- Closes the front of a plastic enclosure round live 480 V cable lugs. It must come off only with a tool, toward the front, while the feeder cables stay connected.
- Datum: panel's middle, outer face of a steel tray wall, top of the ledge on that wall; y toward the cables, z outward, mm.
- Ledge: M5 threads at x -8.3 and 74.3, y 12.5.
- Barrier sheet behind the ledge: face at y -2, standing up past z 0.
- Enclosure side walls: outer faces at x -97 and 150. Their edges lie at z 0, then fall at 45 degrees from y 82.
- Enclosure end wall: y 122 to 124, with slots 22 wide and 6 high at the threads' x, centred at z -39. The cables leave below them.
- Lugs: tops at z -26.5, up to y 103.5.
- A 12.5 mm ball must not get in.
- 1,000 a year.

Screws at the cable end would be awkward to reach, so the cover hooks in there and is screwed only at the ledge. It is one sheet of flame-retardant polycarbonate, 2 mm thick, die-cut with a single hot fold of 45 degrees.

Two tabs, 20 mm wide, continue the slope through the end wall's slots and end 3 mm beyond it. With the two M5 screws out, the cover slides 8.3 mm back up the slope, which frees the tabs, and lifts off. The cables lie below the slots and are not disturbed.

That slide moves the cover 8.3 x cos 45° = 5.9 mm toward the barrier. Its rear edge therefore starts at y 4, and stops just short of the barrier's face at y -2.

The sheet is 251 mm wide and laps 2 mm over each side wall. Above the far ends of the lugs, the slope still passes about 5 mm over their tops. The 6.6 mm holes give the M5 screws some play.

The part in OpenSCAD (millimetres):

```openscad
// Lug cover. Comes off to the front with the feeder in place. Origin and axes: the brief's datum

$fn = 96;
eps = 0.01;

BEND_R = 2;
BAR_T = 8;
BAR_PITCH = 82.55;
STRAP_T = 4;
BAR_FACES = [for (i = [-1:1]) STRAP_T + BAR_PITCH * i];  // left faces of the three busbars that carry the lugs
LUG_OFFSET = 21;
SHROUD_T = 2;
SHROUD_X = [-96, 149];  // middles of the enclosure's side walls
SHROUD_L = 123;         // middle of the enclosure's end wall, from the tray wall
SHROUD_PLAY = 1;
LUG_COVER_KNEE = 82;
LUG_COVER_SLOPE = 45;
LUG_COVER_LAP = 3;
LUG_COVER_HOLE = 6.6;
LUG_COVER_TAB = [20, 4];
LEDGE_NUT_Y = 12.5;
TRAY_T = 2;
LUG_MIDDLES = [for (x = BAR_FACES) x + BAR_T + LUG_OFFSET];
BETWEEN_LUGS = [for (i = [0:1]) LUG_MIDDLES[i] + BAR_PITCH / 2];
LEDGE_NUTS = [for (x = BETWEEN_LUGS) [x, LEDGE_NUT_Y]];

left = SHROUD_X[0];
right = SHROUD_X[1];
tab_w = LUG_COVER_TAB[0];
tab_l = LUG_COVER_TAB[1];
width = right - left + 2 * LUG_COVER_LAP;
roof_reach = SHROUD_L - SHROUD_T - SHROUD_PLAY;
tab_reach = SHROUD_L + tab_l;

// Middle line of the lug cover, from the tray's ledge out to reach.
function cover_line(reach) =
    let (t = SHROUD_T / 2,
         knee = LUG_COVER_KNEE + t * tan(LUG_COVER_SLOPE / 2) + SHROUD_PLAY / 2)
    [[BEND_R + TRAY_T, t], [knee, t], [reach, t - (reach - knee) * tan(LUG_COVER_SLOPE)]];

// Section of a sheet folded down by slope: line is its middle, t its thickness, r the inside radius.
module fold(line, slope, t, r = BEND_R) {
    steps = ceil($fn * slope / 360);
    centre = line[1] - (r + t / 2) * [tan(slope / 2), 1];
    normal = [sin(slope), cos(slope)];
    polygon([
        line[0] + [0, t / 2],
        for (i = [0:steps]) let (a = slope * i / steps) centre + (r + t) * [sin(a), cos(a)],
        line[2] + normal * t / 2,
        line[2] - normal * t / 2,
        for (i = [steps:-1:0]) let (a = slope * i / steps) centre + r * [sin(a), cos(a)],
        line[0] - [0, t / 2]
    ]);
}

// Room beside the tabs, beyond the end of the roof.
module beside_tabs() {
    end = cover_line(roof_reach)[2];
    length = (tab_reach - roof_reach) / cos(LUG_COVER_SLOPE) + 1;
    translate([0, end[0], end[1]])
        rotate([-LUG_COVER_SLOPE, 0, 0])
            difference() {
                translate([left - LUG_COVER_LAP - 1, 0, -SHROUD_T])
                    cube([width + 2, length, 2 * SHROUD_T]);
                for (x = BETWEEN_LUGS)
                    translate([x - tab_w / 2, -eps, -SHROUD_T - eps])
                        cube([tab_w, length + 2 * eps, 2 * SHROUD_T + 2 * eps]);
            }
}

module cover() {
    difference() {
        translate([(left + right) / 2, 0, 0])
            rotate([90, 0, 90])
                linear_extrude(width, center = true)
                    fold(cover_line(tab_reach), LUG_COVER_SLOPE, SHROUD_T);
        beside_tabs();
        for (p = LEDGE_NUTS)
            translate([p[0], p[1], -eps])
                cylinder(d = LUG_COVER_HOLE, h = SHROUD_T + 2 * eps);
    }
}

cover();
```
